- Central body section of a gripper, 52 (x) x 45 mm, from z = 20 to 85 above the mounting face. It holds motor, screw bearing and controller.
- Gearmotor, 32 mm across, from below: face at z = 50, pilot 15 mm, three M3 x 25 from above on a 26 mm circle.
- Coupling, 13 mm across, z = 52 to 68.
- Bearing 17 x 9 mm, underside at z = 72. A cap, 32 mm across with its rim at z = 79, clamps it with four M2.5 on a 24.6 mm circle, 27° either side of the x axis. Thrust: 715 N upward.
- Two 5 mm guide pins, pressed in, at (0, ±16).
- Four M4 tie screws at (±9.5, ±17.5); 3 mm dowels at (-2, ±19.5) below and (-14.5, ±19.5) above.
- Controller 31 x 40 mm, back at x = -23, centre z = 44.5, four M2 at y = ±12.5, z = 36 and 52, needs cooling; cover on x = -26, two M2 at y = ±14.5, z = 80.5.
- Bracket threads M4, 8 deep, at x = ±19.5, z = 47, front and back.
- 400 a year.

The nut binds unless the guide pins stand parallel to the bearing's axis, and the motor's pilot must be in line with that axis. I mill the housing from 6061-T6 and finish those seats and the upper dowel holes in one clamping.

One 15 mm bore serves as the motor's pilot and clears the coupling by 1 mm. It ends in a 1 mm shoulder under the bearing. The bearing's seat stops at z = 78.3, so the cap's rim stays 0.7 mm clear and always clamps the ring. Thrust passes through the cap into four threads, 715 / 4 = 179 N each.

The controller's bay is 3 mm deep, with 8 mm wells above and below for wires; the lower one leaves 1.5 mm to the motor cavity. Between them stands a land with four posts for the board. It is cut back 1 mm in the middle, which keeps metal off the tracks and takes a thermal pad. The +x side steps back 6 mm above z = 54.5.

The model, in FreeCAD:

```python
"""Middle housing."""

import FreeCAD as App
import Part
from FreeCAD import Vector
from math import cos, radians, sin

BODY_X, BODY_Y, BEVEL = 52, 45, 3
SIDE, FACE = BODY_X / 2, BODY_Y / 2
BASE_TOP = 20
HEAD_Z = 85
LEAD_IN = 0.3  # chamfer of seams and hole mouths
PRESS = 0.02  # seats of pressed pins are reamed so much under
STEP_X, STEP_Z = 20, 54.5  # the side opposite the cover steps back under the head
CORNER_R = 3.5  # milled inside corners
SIDE_PATTERN_X, SIDE_PATTERN_Z = 19.5, (47, 89)  # front and back: two M4 x 8 each at z = 47; the pair at z = 89 is in the section above
MOUNT_DEPTH = 8
TIE_X = 9.5
TIE_Y = 17.5
DOWEL_X, DOWEL_Y, DOWEL_D, DOWEL_LENGTH = (-2, -14.5), 19.5, 3, 8  # off centre: the sections fit one way only
GUIDE_D = 5
GUIDE_Y = 16
GUIDE_SEAT = 10
SCREW_D = 8
LEAD = 1.5
THRUST_D, THRUST_W, THRUST_Z = 17, 9, 72  # sealed double-row bearing 30/6-2RS
THRUST_TOP = THRUST_Z + THRUST_W
CAP_D = 32
CAP_CIRCLE = 24.6
CAP_SKIRT, CAP_GAP = 2, 0.7  # seat, skirt and bearing take 0.42 of the gap at worst, so the cap always clamps
CAP_FLOOR = THRUST_TOP - CAP_SKIRT - CAP_GAP
MOTOR_D = 32
GEARBOX_Z = 50
PILOT_D = 15
MOTOR_CIRCLE = 26
MOTOR_SEAT_Z = 71
CAVITY_D = MOTOR_D + 1
LIGHTENING_Z = 48
CHANNEL_W = 23
CHANNEL_X = 47
COVER_Z = 47
COVER_PATTERN = (29, 67)
BOARD_X = -23
BOARD_Z = 44.5
BOARD_HOLES = [(u, v) for u in (-12.5, 12.5) for v in (-8.5, 7.5)]
BAY_W, BAY_TOP, BAY_X, LAND_Z = 32, 78, -18, (33.2, 54.8)
LAND_RELIEF = 1
LAND_CROSS = (21.2, 11.2)
SIDE_RELIEF = 0.6  # shallower where it passes over the side mounting threads
PITCH = {2: 0.4, 2.5: 0.45, 3: 0.5, 4: 0.7, 5: 0.8, 6: 1, SCREW_D: LEAD}
DRILL_POINT = 0.3  # height of a 118 degree point, in diameters
UP, DOWN = Vector(0, 0, 1), Vector(0, 0, -1)
RIGHT, LEFT = Vector(1, 0, 0), Vector(-1, 0, 0)
BACK, FRONT = Vector(0, 1, 0), Vector(0, -1, 0)


class Holes:
    def __init__(self, kind, d, depth, at, way, through=False, mouth=LEAD_IN):
        self.kind, self.d, self.depth = kind, d, depth
        self.at, self.way = at, way
        self.through, self.mouth = through, mouth


def corners(a, b):
    return [(-a, -b), (a, -b), (a, b), (-a, b)]


def on_circle(d, *angles):
    return [(d / 2 * cos(radians(a)), d / 2 * sin(radians(a))) for a in angles]


def at_height(points, z):
    return [(x, y, z) for x, y in points]


def side_mounts(z, way):
    return Holes("tap", 4, MOUNT_DEPTH, [(x, -way.y * FACE, z) for x in (-SIDE_PATTERN_X, SIDE_PATTERN_X)], way)


TIES = corners(TIE_X, TIE_Y)
LOWER_DOWELS, UPPER_DOWELS = ([(x, y, z) for y in (-DOWEL_Y, DOWEL_Y)] for x, z in zip(DOWEL_X, (BASE_TOP, HEAD_Z)))
COVER_SCREWS = [(y, COVER_Z + z) for y, z in corners(COVER_PATTERN[0] / 2, COVER_PATTERN[1] / 2)]
GUIDES = [(0, -GUIDE_Y), (0, GUIDE_Y)]
MOTOR_SCREWS, CAP_SCREWS = on_circle(MOTOR_CIRCLE, 0, 120, 240), on_circle(CAP_CIRCLE, 27, 153, 207, 333)
# Tie holes go right through; the second set is the chamfer of their upper mouths.
MIDDLE_TIES = [Holes("drill", 4.5, HEAD_Z - BASE_TOP, at_height(TIES, BASE_TOP), UP, True),
               Holes("drill", 4.5, LEAD_IN, at_height(TIES, HEAD_Z), DOWN, True)]
MIDDLE_DOWELS = [Holes("ream", DOWEL_D - PRESS, DOWEL_LENGTH / 2, at, way) for at, way in ((LOWER_DOWELS, UP), (UPPER_DOWELS, DOWN))]
MIDDLE_MOUNTS = [side_mounts(SIDE_PATTERN_Z[0], way) for way in (BACK, FRONT)]
MOTOR_HOLES = Holes("drill", 3.4, CAP_FLOOR - GEARBOX_Z, at_height(MOTOR_SCREWS, CAP_FLOOR), DOWN, True, 0)
MOTOR_SEATS = Holes("flat", 6, CAP_FLOOR - MOTOR_SEAT_Z, MOTOR_HOLES.at, DOWN, mouth=0)
CAP_TAPS = Holes("tap", 2.5, 6, at_height(CAP_SCREWS, CAP_FLOOR), DOWN)
GUIDE_SEATS = Holes("ream", GUIDE_D - PRESS, GUIDE_SEAT, at_height(GUIDES, CAP_FLOOR), DOWN)
BOARD_TAPS = Holes("tap", 2, 5.2, [(BOARD_X, -u, BOARD_Z + v) for u, v in BOARD_HOLES], RIGHT, mouth=0.1)
COVER_TAPS = [Holes("tap", 2, 4.5, [(-SIDE, y, z) for y, z in pair], RIGHT, mouth=0.1) for pair in (COVER_SCREWS[:2], COVER_SCREWS[2:])]


def pilot(holes):
    """Size and full depth of the drill that goes ahead of a tap or reamer."""
    if holes.kind == "tap":
        pitch = PITCH[holes.d]
        return round(holes.d - pitch, 2), holes.depth + (1.6 if holes.mouth == 0 else 3) * pitch
    if holes.kind == "ream":
        return round(holes.d - 0.2, 1), holes.depth + 0.6
    return holes.d, holes.depth


def drill(shape, *sets):
    """Hole feature: cuts each set of holes, with mouth chamfer and drill point, from the shape."""
    for holes in sets:
        r, (core, deep) = holes.d / 2, pilot(holes)
        section = [(0, 0), (r + holes.mouth, 0), (r, holes.mouth), (r, holes.depth)]
        if holes.through or holes.kind == "flat":
            section += [(0, holes.depth)]
        else:
            section += [(core / 2, holes.depth), (core / 2, deep), (0, deep + DRILL_POINT * core)]
        bit = half_section(section).revolve(Vector(0, 0, 0), UP, 360)
        turn = App.Rotation(UP, holes.way)
        for mouth in holes.at:
            shape = shape.cut(bit.transformed(App.Placement(Vector(*mouth), turn).toMatrix()))
    return shape


def half_section(points):
    """A turned section through (radius, z) points."""
    outline = [Vector(r, 0, z) for r, z in dict.fromkeys(points)]
    return Part.Face(Part.makePolygon(outline + outline[:1]))


def level(z):
    """Placement of a horizontal sketch."""
    return App.Placement(Vector(0, 0, z), App.Rotation())


def upright(x):
    """Placement of a sketch across the x axis: u runs along y and v along z."""
    return App.Placement(Vector(x, 0, 0), App.Rotation(Vector(1, 1, 1), 120))


def panel(place, u, v, r=CORNER_R):
    """A rectangle with round corners; u and v are each a centred width or a (from, to) pair."""
    (u0, u1), (v0, v1) = (s if isinstance(s, tuple) else (-s / 2, s / 2) for s in (u, v))
    if r:
        arcs = [Part.makeCircle(r, Vector(x, y, 0), UP, a, a + 90)
                for x, y, a in ((u1 - r, v1 - r, 0), (u0 + r, v1 - r, 90), (u0 + r, v0 + r, 180), (u1 - r, v0 + r, 270))]
        edges = []
        for arc, following in zip(arcs, arcs[1:] + arcs[:1]):
            edges += [arc, Part.makeLine(arc.Vertexes[-1].Point, following.Vertexes[0].Point)]
        outline = Part.Wire(edges)
    else:
        outline = Part.makePolygon([Vector(x, y, 0) for x, y in ((u0, v0), (u1, v0), (u1, v1), (u0, v1), (u0, v0))])
    face = Part.Face(outline)
    face.Placement = place
    return face


def disc(z, d):
    """A circle whose seam is on the y axis, clear of the side walls."""
    circle = Part.Face(Part.Wire([Part.makeCircle(d / 2, Vector(0, 0, z))]))
    return circle.rotated(Vector(0, 0, 0), UP, 90)


def body_section(z):
    x, y = SIDE, FACE
    points = [(x, BEVEL - y), (x, y - BEVEL), (x - BEVEL, y), (BEVEL - x, y),
              (-x, y - BEVEL), (-x, BEVEL - y), (BEVEL - x, -y), (x - BEVEL, -y)]
    return Part.Face(Part.makePolygon([Vector(*p) for p in at_height(points + points[:1], z)]))


RUN_OUT = 8
MOTOR_CAVITY = disc(GEARBOX_Z, CAVITY_D)
LIGHTENING = panel(level(LIGHTENING_Z), (0, CHANNEL_X / 2), CHANNEL_W, 7)
CAP_RECESS = disc(CAP_FLOOR, CAP_D + 1)
GUIDE_RECESS = panel(level(CAP_FLOOR), GUIDE_D + 3, 2 * GUIDE_Y + GUIDE_D + 3)
BAY = panel(upright(BOARD_X), BAY_W, (LAND_Z[0] - 4, LAND_Z[1] + 4), 0)  # runs into the wells above and below
BAY_WELLS = [panel(upright(BAY_X), BAY_W, z) for z in ((BASE_TOP - RUN_OUT, LAND_Z[0]), (LAND_Z[1], BAY_TOP))]
BAY_RELIEFS = [panel(upright(BOARD_X + LAND_RELIEF), LAND_CROSS[0], (LAND_Z[0] - 4, LAND_Z[1] + 4)),
               panel(upright(BOARD_X + SIDE_RELIEF), BAY_W, tuple((sum(LAND_Z) + s * LAND_CROSS[1]) / 2 for s in (-1, 1)))]

housing = body_section(BASE_TOP).extrude(UP * (HEAD_Z - BASE_TOP))
housing = housing.makeChamfer(LEAD_IN, [e for e in housing.Edges if e.BoundBox.ZLength < 0.01])
housing = housing.cut(panel(level(STEP_Z), (STEP_X, SIDE), BODY_Y, 0).extrude(UP * HEAD_Z))
for pocket in (MOTOR_CAVITY, LIGHTENING):
    housing = housing.cut(pocket.extrude(DOWN * GEARBOX_Z))
for pocket in (CAP_RECESS, GUIDE_RECESS):
    housing = housing.cut(pocket.extrude(UP * HEAD_Z))
housing = housing.removeSplitter()
# The gearbox's pilot bore and the thrust bearing's seat are in line.
bore = half_section([(0, GEARBOX_Z), (PILOT_D / 2 + LEAD_IN, GEARBOX_Z), (PILOT_D / 2, GEARBOX_Z + LEAD_IN),
                     (PILOT_D / 2, THRUST_Z), (THRUST_D / 2, THRUST_Z), (THRUST_D / 2, CAP_FLOOR - LEAD_IN),
                     (THRUST_D / 2 + LEAD_IN, CAP_FLOOR), (0, CAP_FLOOR)])
housing = housing.cut(bore.revolve(Vector(0, 0, 0), UP, 360))
for pocket in (BAY, *BAY_WELLS, *BAY_RELIEFS):
    housing = housing.cut(pocket.extrude(LEFT * SIDE))
housing = housing.removeSplitter()
housing = drill(housing, *MIDDLE_TIES, *MIDDLE_DOWELS, *MIDDLE_MOUNTS, MOTOR_HOLES, MOTOR_SEATS, CAP_TAPS, GUIDE_SEATS, BOARD_TAPS, COVER_TAPS[1])

result = housing.removeSplitter()
Part.show(result)
```
